A bench mixer needs a block that gives it weight, at least 1.2 kg, and anchors its spring-hung motor; we make 10,000 a year. Measure from the motor's axis and the block's underside. Room is 83 wide, from 65 in front to 41 behind, and its rear corners are cut off by the round housing, of radius 47 about a point 3 behind the axis. The 42 mm motor hangs through it, its wires leaving forwards. Leaf springs are clamped with M4 screws at (±26, 30), to faces at 0 and 53.04. At (±26, -30), 7 mm hexagon struts pass through and 12 mm coil springs stand at height 27. The motor plate, 3.04 thick, 70 wide at the struts, 48 wide beside the motor and reaching 22.5 behind the axis, must land at 48.5; a spring bar stops against the underside in front. M5 screws come from below at (0, 30) and (±24, -48). An M5 setting screw at (-5, -45.7) and an M4 cable screw at (9, -51) enter from above at about 30. Pushes reach 50 N, leaning 15 degrees.

Weight per dollar and a few accurate faces decide it: cast iron, sand cast, then milled, tapped and painted. The block is 78 wide and 97 long, about 200 cm³ or 1.4 kg.

In front it is a deck 30 mm high. Behind, it rises to 53.04 mm as a horseshoe round a 48 mm well, which leaves 3 mm round the motor. A channel 36 mm wide opens the horseshoe forwards for the wires. All upright cast faces have 1.5 degrees of draft, so the pattern lifts out.

One milling cut at 48.5 mm, ending 24 mm behind the axis, makes the cheeks where the motor plate lands. It leaves the rear pad at full height for the upper leaf. The struts pass 10 mm holes with about 1 mm to spare at their corners. Pockets 13 wide and 3 deep centre the coils. The setting screw's hole runs right through, so a key can reach it from below.

The part in FreeCAD (millimetres):

```python
"""Ballast. The leaves are clamped to its back. The motor plate lands on its cheeks; the lower leaf's front bar rises against its underside."""

import math
import FreeCAD as App
import Part
from FreeCAD import Vector

TRAVEL = 1.5
LEAF_FREE = 48
BAR_W = 12
CLAMP_X = 26
CLAMP_Y = (LEAF_FREE + BAR_W) / 2
CLAMP_THREAD = 12
STRUTS, ANCHORS = [[(side * CLAMP_X, y) for side in (1, -1)] for y in (-CLAMP_Y, CLAMP_Y)]
STRUT_L, STRUT_HOLE = 50, 10
BALLAST_Z, BALLAST_HALF, BALLAST_FRONT, BALLAST_BACK, BALLAST_R, BALLAST_DRAFT = 28, 39, -59, 38, 19, 1.5
WELL_D, DECK_H, CHEEK_X, CHEEK_Y = 48, 30, 18, -20
PLATE_T = 3.04
PLATE_Z, DECK_Z = BALLAST_Z + STRUT_L, BALLAST_Z + DECK_H
BALLAST_H, STOP_H = STRUT_L + PLATE_T, STRUT_L - TRAVEL
BALLAST_SCREWS = [(0, CLAMP_Y), (-24, -48), (24, -48)]
BALLAST_THREAD = 14
TAB_X = -12
TAB_ROOT = -CLAMP_Y - BAR_W / 2
TAB_GAP = 1.5
TAB_R = 2
TAB_BEND = TAB_ROOT - TAB_GAP
TAB_FACE = TAB_BEND - TAB_R - PLATE_T
SPRING_L = 23
SPRING_POCKET = 13
SPRING_Z = PLATE_Z - SPRING_L
SWITCH_T = 6.4
TRIP_AT = (TAB_X + 7, TAB_FACE - SWITCH_T / 2)
CABLE_SCREW = (9, -51)
PITCH, RUN_OUT = {2: 0.4, 3: 0.5, 4: 0.7, 5: 0.8}, 3


def tan(degrees):
    return math.tan(math.radians(degrees))


def polygon(*points):
    return Part.Face(Part.makePolygon([Vector(*p) for p in points + points[:1]]))


def tapped(d, depth):
    """A blind coarse thread, down from z = 0, and the drilled hole beyond it."""
    core, end = (d - PITCH[d]) / 2, -depth - RUN_OUT * PITCH[d]
    profile = polygon((0, 0, 0), (d / 2, 0, 0), (d / 2, 0, -depth), (core, 0, -depth), (core, 0, end), (0, 0, end - core * tan(31)))
    return profile.revolve(Vector(0, 0, 0), Vector(0, 0, 1), 360)


def outline(z):
    """The drafted outline of the casting at height z."""
    grow = -z * tan(BALLAST_DRAFT)
    arcs = []
    for x, y, r, start in (
        (BALLAST_HALF - 8, BALLAST_FRONT + 8, 8, -90),
        (BALLAST_HALF - BALLAST_R, BALLAST_BACK - BALLAST_R, BALLAST_R, 0),
        (BALLAST_R - BALLAST_HALF, BALLAST_BACK - BALLAST_R, BALLAST_R, 90),
        (8 - BALLAST_HALF, BALLAST_FRONT + 8, 8, 180),
    ):
        circle = Part.Circle(Vector(x, y, z), Vector(0, 0, 1), r + grow)
        arcs.append(Part.ArcOfCircle(circle, math.radians(start), math.radians(start + 90)))
    edges = []
    for i, arc in enumerate(arcs):
        edges += [Part.LineSegment(arcs[i - 1].EndPoint, arc.StartPoint).toShape(), arc.toShape()]
    return Part.Wire(edges)


def ballast_casting(stock=0):
    """Drawn from its underside: a deck in front, and a horseshoe round the motor. stock is left on the underside and on the horseshoe."""
    lean, top = tan(BALLAST_DRAFT), BALLAST_H + stock
    grow, rise = stock * lean, top - DECK_H
    body = Part.makeLoft([outline(-stock), outline(top)], True, True)

    x = -2 * BALLAST_HALF
    step = polygon(
        (x, CHEEK_Y, DECK_H), (x, CHEEK_Y + rise * lean, top), (x, 2 * BALLAST_FRONT, top), (x, 2 * BALLAST_FRONT, DECK_H)
    ).extrude(Vector(4 * BALLAST_HALF, 0, 0))
    corner = [e for e in step.Edges if e.CenterOfMass.isEqual(Vector(0, CHEEK_Y, DECK_H), 1e-4)]
    body = body.cut(step.makeFillet(3, corner))

    y, wide = 2 * CHEEK_Y, CHEEK_X + rise * lean
    gap = polygon(
        (-CHEEK_X, y, DECK_H), (CHEEK_X, y, DECK_H), (wide, y, top), (-wide, y, top)
    ).extrude(Vector(0, -y, 0))
    body = body.cut(gap)

    well = Part.makeCone(WELL_D / 2 - grow, WELL_D / 2 + top * lean, top + stock, Vector(0, 0, -stock))
    return body.cut(well).removeSplitter()


ballast = ballast_casting()
ballast = ballast.cut(
    Part.makeBox(2 * BALLAST_HALF, WELL_D, BALLAST_H, Vector(-BALLAST_HALF, LEAF_FREE / 2 - WELL_D, STOP_H))
)

ballast_thread, clamp_thread = tapped(5, BALLAST_THREAD), tapped(4, CLAMP_THREAD)
ballast_thread_up, clamp_thread_up = [
    thread.rotated(Vector(0, 0, 0), Vector(1, 0, 0), 180) for thread in (ballast_thread, clamp_thread)
]
holes = [ballast_thread_up.translated(Vector(x, y, 0)) for x, y in BALLAST_SCREWS]
for at in ANCHORS:
    holes.append(clamp_thread.translated(Vector(*at, BALLAST_H)))
    holes.append(clamp_thread_up.translated(Vector(*at, 0)))
holes.append(clamp_thread.translated(Vector(*CABLE_SCREW, DECK_H)))
for hole in holes:
    ballast = ballast.cut(hole)

ballast = ballast.cut(Part.makeCylinder(5 / 2, BALLAST_THREAD, Vector(*TRIP_AT, DECK_H - BALLAST_THREAD)))
ballast = ballast.cut(Part.makeCylinder((5 - PITCH[5]) / 2, DECK_H, Vector(*TRIP_AT, 0)))
for at in STRUTS:
    ballast = ballast.cut(Part.makeCylinder(SPRING_POCKET / 2, DECK_Z - SPRING_Z, Vector(*at, DECK_H - (DECK_Z - SPRING_Z))))
    ballast = ballast.cut(Part.makeCylinder(STRUT_HOLE / 2, DECK_H, Vector(*at, 0)))

result = ballast.removeSplitter()
Part.show(result)
```
